- The running rim of a wheel that rolls along a tree stem and measures its length.
- It is pressed on with about 1.5 kN while the stem runs past at 5 m/s, and must not slip on wet or frozen bark.
- Running diameter: 170 mm; the length reading is scaled to it.
- It centres on a hub's spigot of 69.8 mm. A flange and a cap, both 110 mm across, clamp it with four M6 screws on an 88 mm circle.
- Wears out first, so it is changed on its own.
- Resin, grit, rain. 200 a year, plus spares.

Slip shows up directly as a wrong length, so the wheel has to bite, and wear on the tips changes the scale. Wear steel of 450 HB answers both and needs no hardening after cutting.

The disc is 8 mm thick and entirely laser-cut: teeth, 70 mm bore and four 6.6 mm holes. With 26 teeth the pitch is 534 / 26 = 20.5 mm, so the next tooth is always close to the bark. The tips are rounded to 1 mm, which keeps them from chipping. The roots lie about 11 mm deeper and have a 2 mm radius.

Between the roots and the clamped zone, 19 mm of plain rim remains. The hub can't touch the stem, even when the teeth sink in fully. Zinc flake, 10 µm thick, protects the disc without upsetting the fit on the spigot.

The model, in FreeCAD:

```python
"""Wheel disc."""

import math
import FreeCAD as App
import Part
from FreeCAD import Vector

CLEAR = {4: 4.5, 5: 5.5, 6: 6.6, 8: 9, 10: 11, 12: 13.5, 16: 17.5, 20: 22}
WHEEL_D = 170
WHEEL_T = 8
WHEEL_TEETH = 26
WHEEL_SPIGOT = 70
WHEEL_SCREWS = 88


def polar(r, angle, about=(0, 0)):
    return (about[0] + r * math.cos(math.radians(angle)), about[1] + r * math.sin(math.radians(angle)))


def rounded_edges(points):
    """Lines and arcs through corners (x, y, radius)."""
    at, ends = [Vector(x, y, 0) for x, y, r in points], []
    for k, (x, y, r) in enumerate(points):
        a = (at[k - 1] - at[k]).normalize()
        b = (at[(k + 1) % len(at)] - at[k]).normalize()
        half = a.getAngle(b) / 2
        middle = (a + b).normalize()
        ends.append([at[k] + a * (r / math.tan(half)), at[k] + middle * (r * (1 / math.sin(half) - 1)), at[k] + b * (r / math.tan(half))])
    edges = []
    for k, end in enumerate(ends):
        edges.append(Part.Arc(*end).toShape())
        edges.append(Part.LineSegment(end[-1], ends[(k + 1) % len(ends)][0]).toShape())
    return edges


def outline(points):
    return Part.Face(Part.Wire(rounded_edges(points)))


def cut_holes(shape, d, places):
    return shape.cut([Part.makeCylinder(d / 2, WHEEL_T + 2, Vector(x, y, -WHEEL_T / 2 - 1)) for x, y in places])


def circle_of(count, d, start=0, about=(0, 0)):
    return [polar(d / 2, start + 360 * k / count, about) for k in range(count)]


WHEEL_BOLTS = circle_of(4, WHEEL_SCREWS, 45)

profile = outline([(*polar(WHEEL_D / 2 + 1 - 13 * (k % 2), 180 * k / WHEEL_TEETH), 2 if k % 2 else 1) for k in range(2 * WHEEL_TEETH)])
profile.translate(Vector(0, 0, -WHEEL_T / 2))
disc = profile.extrude(Vector(0, 0, WHEEL_T))
disc = cut_holes(disc, WHEEL_SPIGOT, [(0, 0)])
disc = cut_holes(disc, CLEAR[6], WHEEL_BOLTS)

result = disc
Part.show(result)
```
